A gas regulator is switched by half a turn of this knob. It also blocks the collar that releases the unit from its cylinder. Lengths are along the shaft, outward from its shoulder.

- Shaft: 6.95 mm up to the shoulder, then a knurled stub, 6 mm in diameter and 6 mm long, with a flat 1.6 mm from centre, which is on top at OFF. A clip, 11 mm across, ends at −1.9 mm.
- Collar: lies below the shaft. Its edge is an arc about the shaft's axis at 14.4 mm radius; the part in reach is under 19 mm wide and ends at +4.8 mm.
- At OFF the collar must be free to rise 5 mm. At ON it may rise less than 1 mm, even if pulled with 150 N.
- Torque up to 1.5 N·m from a rough hand, possibly gloved.
- ON and OFF readable at a glance; a red disc, 6 mm across, is supplied to mark one of them.
- Sun, rain and salt air, −20 to +50 °C.
- 300,000 a year.

Sunlight and shape suggest ASA, injection moulded and parted at the back of the face plate.

The grip is a wave-shaped wing, 10.7 mm high and about 33 mm long. At 1.5 N·m each end takes 46 N. Three hollows, 8 mm deep, core it from behind to avoid thick sections. The middle one is 3.5 mm long and stays 0.1 mm inside the flat of the hub's seat; at 5 mm it would reach 0.35 mm past the flat, and its core could not be drawn out.

The hub has a D-shaped seat for the stub. Shared over the knurl, 1.5 N·m is 500 N on about 77 mm², or 6.5 MPa of shear; the flat alone would be overloaded, so the press fit must be tested.

A skirt of 14 mm radius lies 0.4 mm over the collar's edge. It has one gap, which faces the collar at OFF, with chamfered ends. The skirt's hold at 150 N is also to be tested.

The face has a pocket for the red disc, with a 2.5 mm hole in its floor, and opposite it a raised ring that marks OFF.

CAD program (CadQuery, mm):

```python
"""Knob, drawn at OFF with the collar toward -Y.

Z runs outward along the shaft; z = 0 is the front of the face plate, 7.1 mm from the shaft's shoulder.
KNOB_FACE, KNOB_BACK, KNOB_PLATE, KNOB_FRONT and SHAFT_TO count from the regulator's middle, with the shoulder at 29.2.
"""

import math

import cadquery as cq

WALL = 2
KNOB_FACE = 26.5
KNOB_R, KNOB_BACK, KNOB_PLATE, KNOB_FRONT = 14, 30, 34.5, 36.3
WING_HALF, WING_ENDS, WING_MID, WING_CREST, WING_H, WING_DRAFT = 16.4, (1.6, 3.8), 3.2, (-7.5, 5.7), 10.7, 6
DOT_D, DOT_T, DOT_AT = 6, 0.8, 6.2
DOT_GATE_HOLE = 2.5  # in the pocket's floor, for the vestige of the dot's gate
PLATE_ARC, HOLLOW_AT, HOLLOW_DEPTH = 115, (-8.7, 2.75), 8
SHAFT_D = 6.95
SHAFT_TO = 35.2
STUB_D = 6
STUB_L = 6
STUB_FLAT = 1.6
CLIP_W = 0.75


def d_section(d, flat):
    """A circle with a flat below its centre."""
    x = math.sqrt((d / 2) ** 2 - flat**2)
    return cq.Workplane("XY").moveTo(-x, -flat).threePointArc((0, d / 2), (x, -flat)).close()


def washer(d, hole, thickness):
    return cq.Workplane("XY").circle(d / 2).circle(hole / 2).extrude(thickness)


def turned(*corners):
    """A solid of revolution about Z, from corners (radius, z)."""
    return cq.Workplane("YZ").polyline(corners).close().revolve(360, (0, 0, 0), (0, 1, 0))


def rim(angle):
    """A point on the plate's rim."""
    return KNOB_R * math.cos(math.radians(angle)), KNOB_R * math.sin(math.radians(angle))


back, hub, end = KNOB_PLATE - KNOB_FRONT, KNOB_FACE + CLIP_W + 0.3 - KNOB_FRONT, WING_HALF + 1.5
base = cq.Plane(origin=(0, 0, back))

# The wing's side is a crest that runs smoothly into a trough at mid-length
middle = cq.Vector(0, WING_MID, 0)
crest = cq.Edge.makeThreePointArc(cq.Vector(-end, WING_ENDS[0], 0), cq.Vector(*WING_CREST, 0), middle)
along = crest.tangentAt(1)
trough = cq.Edge.makeTangentArc(middle, along, cq.Vector(end, WING_ENDS[1], 0))
seam_x, seam_y = WING_MID * along.y, WING_MID * along.x  # with X along the tangent at mid-length


def half_cone(r, over=0):
    """Half a drafted cone that ends at the seam; r is negative for a trough."""
    low, high, lean = back - over, WING_H + over, math.tan(math.radians(WING_DRAFT))
    return (
        cq.Workplane("YZ", origin=(seam_x, seam_y - r, 0))
        .polyline([(0, low), (r - (low - back) * lean, low), (r - (high - back) * lean, high), (0, high)])
        .close()
        .revolve(180, (0, 0, 0), (0, 1, 0))
    )


crest_side = half_cone(crest.radius())
trough_side = half_cone(-trough.radius(), over=1)
wing = (
    cq.Workplane(base)
    .rect(2 * abs(seam_x), 16)
    .extrude(WING_H - back)
    .union(crest_side)
    .union(crest_side.rotate((0, 0, 0), (0, 0, 1), 180))
    .cut(trough_side)
    .cut(trough_side.rotate((0, 0, 0), (0, 0, 1), 180))
    .rotate((0, 0, 0), (0, 0, 1), math.degrees(math.atan2(along.y, along.x)))
)
grip = wing.intersect(turned((0, back), (WING_HALF + 0.1, back), (WING_HALF - 0.4, WING_H), (0, WING_H)))
# The top and the corners of the ends, not the smooth seams at mid-length
grip = grip.edges().filter(lambda e: e.Center().z > 0 and abs(e.Center().x) > 2).fillet(0.9)

# Each half of the plate runs on into the other one
half = (
    cq.Workplane(base)
    .moveTo(*rim(190))
    .threePointArc(rim(120), rim(180 - PLATE_ARC))
    .tangentArcPoint((WING_HALF, 1.5), relative=False)
    .lineTo(WING_HALF - 3 * (WING_HALF - KNOB_R), 1.5 - 3 * 1.5)
    .close()
    .extrude(-back, taper=2)
)
plate = half.union(half.rotate((0, 0, 0), (0, 0, 1), 180)).faces(">Z").edges().fillet(0.3)

# Plate and grip look the same after half a turn: one end is joined, then repeated
one_end = (
    cq.Workplane("XY")
    .box(40, 80, 40, centered=(False, True, True))
    .rotate((0, 0, 0), (0, 0, 1), -15)
)
front = plate.intersect(one_end).union(grip.intersect(one_end))
front = front.union(front.rotate((0, 0, 0), (0, 0, 1), 180))

# The skirt is open toward the collar at OFF only; its ends are chamfered
side = [(KNOB_R - 2.4, -KNOB_R / 2), (KNOB_R + 0.5, -2), (KNOB_R + 0.5, KNOB_R + 1)]
skirt = turned(
    (KNOB_R, back),
    (KNOB_R - 1.7, back),
    (KNOB_R - 1.6, KNOB_BACK - KNOB_FRONT),
    (KNOB_R - 0.1, KNOB_BACK - KNOB_FRONT),
).intersect(
    cq.Workplane(base)
    .polyline(side + [(-x, y) for x, y in side[::-1]])
    .close()
    .extrude(KNOB_BACK - KNOB_PLATE - 1, taper=2)
)
knob = front.union(skirt)

# Hub with a D-shaped seat, and hollows behind the wing
seat = SHAFT_TO - STUB_L - KNOB_FRONT
knob = knob.union(
    turned(
        (0, back),
        (STUB_D / 2 + WALL, back),
        (STUB_D / 2 + WALL - 0.15, hub),
        (SHAFT_D / 2 + 0.25, hub),
        (SHAFT_D / 2 + 0.2, seat),
        (0, seat),
    )
)
knob = knob.cut(
    d_section(STUB_D + 0.04, STUB_FLAT + 0.04)
    .extrude(STUB_L, taper=0.55)
    .rotate((0, 0, 0), (0, 0, 1), 180)
    .translate((0, 0, seat))
)
hollows = (
    cq.Workplane(base)
    .slot2D(3.5, 2.2, -37)  # short, so that its core draws out past the seat's flat
    .pushPoints([HOLLOW_AT, (-HOLLOW_AT[0], -HOLLOW_AT[1])])
    .slot2D(6.6, 2.4, 4)
    .extrude(HOLLOW_DEPTH, taper=3.5)
)
knob = knob.cut(hollows)

knob = knob.cut(
    cq.Workplane("XY", origin=(-DOT_AT, -DOT_AT, 0)).circle(DOT_D / 2 + 0.05).extrude(-DOT_T)
)
knob = knob.cut(
    cq.Workplane("XY", origin=(-DOT_AT, -DOT_AT, 0)).circle(DOT_GATE_HOLE / 2).extrude(back)
)
# raised ring that marks OFF
knob = knob.union(washer(DOT_D + 0.4, DOT_D - 1.2, 0.2).translate((DOT_AT, DOT_AT, 0)))

result = knob
```
